Eleven stops stand on the aluminium crossbar of a sheet folder's back gauge, each held by one M8 screw that reaches 7 mm below the lips of a slot along the bar's top, and we need the counterpart in that slot for all eleven screws, 60 a year. The bar is 2,960 mm long; its slot is 8.2 mm wide between lips 4.5 mm thick, then 20 mm wide down to a depth of 8 mm, and from there narrows to 11 mm at 12.2 mm deep. The stops' 20 mm heads must meet eleven slots in the machine's bed, 24 mm wide and 290 mm apart, and if one stop takes the drive's rated 2 kN, 51 mm above the bar, it tips about a line 16 mm from its screw and pulls that screw with 2 × 51 / 16 = 6.4 kN.

Eleven loose nuts would each have to be lined up with the bed. A single long strip with all the threads in it sets the pitch once: the fitter slides it along until the heads, with 2 mm free on each side, meet their slots, and then tightens the screws.

It is sawn from 14 × 6 mm bright flat bar. Under the 4.5 mm lips its lower face lies 10.5 mm deep, where the slot is still 14.6 mm wide, so this is about the largest section that goes in. C45 gives the 6 mm long threads more strength than mild steel would against the 6.4 kN.

Eleven M8 threads go right through at 290 mm, as the screws come out 1 mm below. With 8 mm beyond the last holes the strip is 2,916 mm long and ends 22 mm inside the bar. It stays uncoated and is greased, as it has to slide in from the end.

The model, in build123d:

```python
"""Holder strip."""

from build123d import *

def spaced(count, pitch, middle=0):
    return [middle + (k - (count - 1) / 2) * pitch for k in range(count)]


SLAT_PITCH = 290
STOP_X = spaced(11, SLAT_PITCH)
NUT_STRIP, NUT_STRIP_END = (14, 6), 8  # tapped flat bar that fits under the slots' lips, and its length beyond the last hole
Z = Vector(0, 0, 1)
LOW, HIGH = (Align.CENTER, Align.CENTER, Align.MIN), (Align.CENTER, Align.CENTER, Align.MAX)


def facing(point, way, across=None):
    """The place at a point whose z runs along way and whose x runs along across."""
    return Location(Plane(origin=point, z_dir=way, x_dir=across))


def boss(points, way, d, length, mode=Mode.ADD):
    """Cylinders that start at the points and run along way."""
    with Locations(*[facing(p, way) for p in points]):
        Cylinder(d / 2, length, align=LOW, mode=mode)


def drill(points, way, d, depth):
    boss(points, way, d, depth, Mode.SUBTRACT)


holes = STOP_X
thread = 8

with BuildPart() as bar:
    Box(holes[-1] - holes[0] + 2 * NUT_STRIP_END, *NUT_STRIP, align=HIGH)
    drill([(x, 0, 0) for x in holes], -Z, thread, NUT_STRIP[1])

result = bar.part
```
